Two visible nuts hold the wooden base of a wall lamp on its bracket. The fitter tightens them by hand from the front as the last step of hanging the lamp, and they stay in view beside the arm.
- Each goes on an M4 stud that stands 5 mm out of the wood.
- The hole in the walnut round the stud is 5 across, and the nut must cover it without marking the wood.
- A bag hung on the lamp pulls each stud with about 41 N.
- The stud's end must not show.
- It should suit a traditional lamp with polished metal.
- Dry room, handled rarely. 4,000 a year.

A closed ball on a small foot hides the stud and gives the fingers something to hold. I turn it from free-cutting brass bar and lacquer it.

The ball is 10 across on a 9.5 foot, 11 tall in all. Round the 5 mm hole the foot bears on 51 mm², so 41 N adds only 0.8 MPa to the wood.

A 1 mm radius forms the waist, which is 6.9 across at its thinnest and leaves about 1.5 of brass round the M4 thread. The thread is 7 deep for 5 of stud, so the nut clamps the wood before the stud bottoms. The drill runs on to 8.5 to give the tap room, and its point still leaves about 1.5 under the crown.

The model, in CadQuery:

```python
"""Ball nut."""

from math import radians, sqrt, tan
import cadquery as cq

M4 = 4
M4_DRILL = 3.3
NUT_BALL, NUT_AT, FOOT_D, FOOT_T, WAIST_R = 10, 6, 9.5, 1, 1
WAIST_AT = cq.Vector(sqrt((NUT_BALL / 2 + WAIST_R) ** 2 - (NUT_AT - FOOT_T - WAIST_R) ** 2), FOOT_T + WAIST_R)
WAIST_END = WAIST_AT + (cq.Vector(0, NUT_AT) - WAIST_AT).normalized() * WAIST_R
NUT_TAP, NUT_BORE = 7, 8.5


def drilled(body, plane, d, depth, point=118):
    """Cuts a blind hole with its drill point, against the plane's normal."""
    hole = cq.Workplane(plane).circle(d / 2).extrude(-depth)
    tip = cq.Solid.makeCone(
        d / 2, 0, d / 2 / tan(radians(point / 2)),
        pnt=plane.toWorldCoords((0, 0, -depth)), dir=plane.zDir * -1,
    )
    return body.cut(hole).cut(cq.Workplane(obj=tip))


nut = (
    cq.Workplane("XZ")
    .moveTo(0, 0)
    .lineTo(FOOT_D / 2, 0)
    .lineTo(FOOT_D / 2, FOOT_T)
    .lineTo(WAIST_AT.x, FOOT_T)
    .threePointArc((WAIST_AT.x - WAIST_R, WAIST_AT.y), (WAIST_END.x, WAIST_END.y))
    .threePointArc((NUT_BALL / 2, NUT_AT), (0, NUT_AT + NUT_BALL / 2))
    .close()
    .revolve(360, (0, 0, 0), (0, 1, 0))
)
nut = drilled(nut, cq.Plane.named("YX"), M4_DRILL, NUT_BORE)
nut = nut.cut(cq.Workplane("XY").circle(M4 / 2).extrude(NUT_TAP))

result = nut
```
